The thin, curved cover of a revolving lamp panel would dent when somebody leans on it. A support is needed between the cover and the metal sheet behind it, at two heights on each of three panels.
- Cover: ASA, inside radius 222 mm about the robot's axis.
- Sheet behind: flat, square to the radius, its near face 188.5 mm from the same axis.
- Two lamp leads run upright past the support, 27 mm to either side of its middle.
- Load: 50 N inward from a hand.
- The cover is fitted last, from outside, so the support must come with it, and no fastener may show.
- 2,400 a year.

The support has only to carry compression from a curved face to a flat one. That is a flat profile, so I rout it from 8 mm ABS sheet, which can be cemented to the ASA cover without a visible screw. A laser would melt and char the edge at this thickness, and the fumes would contain hydrogen cyanide.

Its front follows the 222 mm radius. Its back is straight at 188.8 mm, 0.3 mm short of the metal. The cover therefore seats freely, and the rib touches only when someone pushes.

A width of 40 mm leaves 7 mm to the lamp leads on each side. Over 40 x 8 mm the 50 N makes 0.16 MPa, so neither the cement nor the plastic is worked hard. The two rear corners are rounded by 3 mm.

The part in FreeCAD (millimetres):

```python
"""Flap rib. Passes a push on the flap's skin to the reflector."""

import FreeCAD as App
import Part
from FreeCAD import Vector

WALL = 3  # the cover
COLUMN_R = 225
BRIGHT_T = 1.5  # the reflector, which is the metal sheet behind the cover
FLAP_R = 195
MIRROR_Y = -8
RIB_W = 40
RIB_T = 8
INNER_R = COLUMN_R - WALL

width = RIB_W
back = FLAP_R + MIRROR_Y + BRIGHT_T + 0.3
cover_r = INNER_R
thickness = RIB_T

block = Part.makeBox(width, cover_r + 1 - back, thickness, Vector(-width / 2, back, 0))

# the upright edges at the back
corners = [
    e
    for e in block.Edges
    if abs(e.CenterOfMass.y - back) < 0.01 and abs(e.CenterOfMass.z - thickness / 2) < 0.01
]
block = block.makeFillet(3, corners)
block = block.common(Part.makeCylinder(cover_r, thickness))

result = block.removeSplitter()
Part.show(result)
```
